Tools bolt to this plate, the top of a belt-driven carriage, at 85 mm above the machine base: twelve M6 threads with 12 mm seats 2.5 deep, at ±40, ±100 and ±140 along and ±32 across from its middle. It rests on a bridge 72 x 55 mm at height 72.5, with M4 threads at ±10 and ±30 by ±14.5, and clears the axis body at 65; at each end, ±150, a belt lock 50 wide, reaching up to height 69, with a head 12 long and 45.6 wide, reaching up to height 82.5, is drawn in by up to 4 mm by two M6 screws at ±13, height 75.5, against 3,000 N. A 46 x 2 mm cover lies flush on top, switch targets 36 x 8 x 1 hang at ±130.5 by 32.8 with their faces at 65.8, and grease must get from the sides to points at ±28, 24.2 off centre; tools bring 1,500 N down and 450 N sideways, indoors, on 400 axes yearly.

The plate needs accurate seats on several faces, so it is milled from 6061, drilled and anodised: 300 x 80 x 19 mm, with its underside 1 mm above the body.

A pocket 55.05 mm wide fits over the bridge with 0.05 mm of play and squares the plate to the guide. The eight M4 screws clamp 5.5 mm of metal, with their heads below the cover.

A channel underneath houses the locks, and a notch 16 mm deep at each end takes a lock's 12 mm head plus its 4 mm of travel. The M6 tension screws first pass 12 mm of clear hole and then 20 mm of thread; the free length lets them stretch and bend a little. Below these holes 3.1 mm of metal remains above the channel.

The targets sit in seats 0.8 mm deep. The tool threads stop at 13 mm, so that the core holes at ±140 mm end 2.2 mm above these seats.

The model, in FreeCAD:

```python
"""Carriage plate."""

import FreeCAD as App
import Part
from FreeCAD import Vector

PITCH = {3: 0.5, 4: 0.7, 5: 0.8, 6: 1, 8: 1.25, 10: 1.5, 12: 1}
CLEAR = {3: 3.4, 4: 4.5, 5: 5.5, 6: 6.6}
CBORE = {4: 8, 5: 9.5, 6: 11}
RUN_OUT = 3  # drilled below a blind thread
BELT_W = 45
WIDTH = 80
CHANNEL_Y = 32.8
CARRIAGE_L = 300
CARRIAGE_Z = 66
CARRIAGE_TOP = 85
MOUNTS = [(s * x, y) for s in (-1, 1) for x in (40, 100, 140) for y in (-32, 32)]
CENTRING_D, CENTRING_H, MOUNT_THREAD = 12, 2.5, 13
SHEET_W = 46
SHEET_T = 2
SHEET_THREAD = 8
SHEET_SCREWS = [(x, 0) for x in (-128.5, -22, 22, 128.5)]
DOWEL_X = (-70, 70)
DOWEL_Z = 77
DOWEL_HOLE = 3.98
DOWEL_L = 12
TARGETS = [(x, CHANNEL_Y) for x in (-130.5, 130.5)]
TARGET_L = 36
TARGET_W = 8
TARGET_R = 3
TARGET_SINK = 0.8
PLAY = 0.2
MID_W = 51.4
MID_TOP = 72.5
BRIDGE_L = 72
BRIDGE_W = 55
BRIDGE_PLAY = 0.05
POCKET_R = 7
MID_SCREWS, PLATE_GRIP = [(x, y) for x in (-30, -10, 10, 30) for y in (-14.5, 14.5)], 5.5
PASSAGE_W = BELT_W + 2 * PLAY
LOCK_W = 50
LOCK_BACK = 69
LOCK_HEAD_L = 12
TAKE_UP, CHANNEL_ROOF, NOTCH_R = 4, LOCK_BACK + 0.1, 4.5
TENSION_Y = (-13, 13)
TENSION_Z = (CARRIAGE_Z + CARRIAGE_TOP) / 2
TENSION_FREE, TENSION_THREAD = 12, 20  # The screws stretch and bend over a free length
GREASE_X = 28
NIPPLE_HOLE = 6.5
WAY_D = 1.5
WAY_Y = -(MID_W + PASSAGE_W) / 4
O_RING_SEAT = 5.8
O_RING_DEPTH = 1.4


def sunk(body, points, direction, diameter, depth):
    """A flat-bottomed hole, sunk at the points in the given direction."""
    return body.cut([Part.makeCylinder(diameter / 2, depth, p, direction) for p in points])


def tapped(body, points, direction, size, depth, run_out=RUN_OUT):
    """A blind thread and its core hole, sunk at the points in the given direction."""
    body = sunk(body, points, direction, size, depth)
    return sunk(body, points, direction, size - PITCH[size], depth + run_out)


def drilled(body, point, direction, diameter, depth):
    """A hole that ends in the drill's point, sunk at the given point."""
    tip = Part.makeCone(diameter / 2, 0, 0.3 * diameter, point + direction * depth, direction)
    return sunk(body, [point], direction, diameter, depth).cut(tip)


def band(width, low, high):
    """A bar as long as the carriage, given by its two heights."""
    return Part.makeBox(CARRIAGE_L, width, high - low, Vector(-CARRIAGE_L / 2, -width / 2, low))


def rounded(points, length, width, radius, low, high):
    """Upright blocks with rounded corners, given by their two heights."""
    blocks = []
    for x, y in points:
        block = Part.makeBox(length, width, high - low, Vector(x - length / 2, y - width / 2, low))
        upright = [e for e in block.Edges if abs(e.Vertexes[0].Z - e.Vertexes[1].Z) > 1e-6]
        blocks.append(block.makeFillet(radius, upright))
    return blocks


floor, notch = CARRIAGE_TOP - SHEET_T, LOCK_HEAD_L + TAKE_UP
down, up = Vector(0, 0, -1), Vector(0, 0, 1)

plate = band(WIDTH, CARRIAGE_Z, CARRIAGE_TOP)
plate = plate.cut(band(SHEET_W, floor, CARRIAGE_TOP))
plate = plate.cut(band(LOCK_W + 2 * PLAY, CARRIAGE_Z, CHANNEL_ROOF))
plate = plate.cut(
    rounded([(0, 0)], BRIDGE_L + 2 * POCKET_R, BRIDGE_W + BRIDGE_PLAY, POCKET_R, CARRIAGE_Z, MID_TOP)
)
plate = plate.cut(
    rounded([(-CARRIAGE_L / 2, 0), (CARRIAGE_L / 2, 0)], 2 * notch, SHEET_W, NOTCH_R, 0, CARRIAGE_TOP)
)

mounts = [Vector(x, y, CARRIAGE_TOP) for x, y in MOUNTS]
plate = tapped(plate, mounts, down, 6, MOUNT_THREAD)
plate = sunk(plate, mounts, down, CENTRING_D, CENTRING_H)

mid_screws = [Vector(x, y, floor) for x, y in MID_SCREWS]
plate = sunk(plate, mid_screws, down, CLEAR[4], floor - CARRIAGE_Z)
plate = sunk(plate, mid_screws, down, CBORE[4], floor - MID_TOP - PLATE_GRIP)

sheet_screws = [Vector(x, y, floor) for x, y in SHEET_SCREWS]
plate = tapped(plate, sheet_screws, down, 3, SHEET_THREAD)

plate = plate.cut(
    rounded(
        TARGETS,
        TARGET_L + 2 * PLAY,
        TARGET_W + 2 * PLAY,
        TARGET_R + PLAY,
        CARRIAGE_Z,
        CARRIAGE_Z + TARGET_SINK,
    )
)

for s in (-1, 1):
    inward = Vector(-s, 0, 0)
    screws = [Vector(s * (CARRIAGE_L / 2 - notch), y, TENSION_Z) for y in TENSION_Y]
    plate = tapped(plate, screws, inward, 6, TENSION_FREE + TENSION_THREAD)
    plate = sunk(plate, screws, inward, CLEAR[6], TENSION_FREE)

# Two flush dowels mark the side on which rail and blocks lie against their shoulders
dowels = [Vector(x, -WIDTH / 2, DOWEL_Z) for x in DOWEL_X]
plate = sunk(plate, dowels, Vector(0, 1, 0), DOWEL_HOLE, DOWEL_L + 1)

for s in (1, -1):
    inward = Vector(0, s, 0)
    nipple = Vector(s * GREASE_X, -s * WIDTH / 2, DOWEL_Z)
    plate = drilled(plate, nipple, inward, DOWEL_HOLE, NIPPLE_HOLE)
    plate = sunk(plate, [nipple], inward, WAY_D, WIDTH / 2 + WAY_Y + WAY_D)
    seat = Vector(s * GREASE_X, s * WAY_Y, MID_TOP)
    plate = sunk(plate, [seat], up, O_RING_SEAT, O_RING_DEPTH)
    plate = sunk(plate, [seat], up, WAY_D, DOWEL_Z - MID_TOP)

result = plate.removeSplitter()
Part.show(result)
```
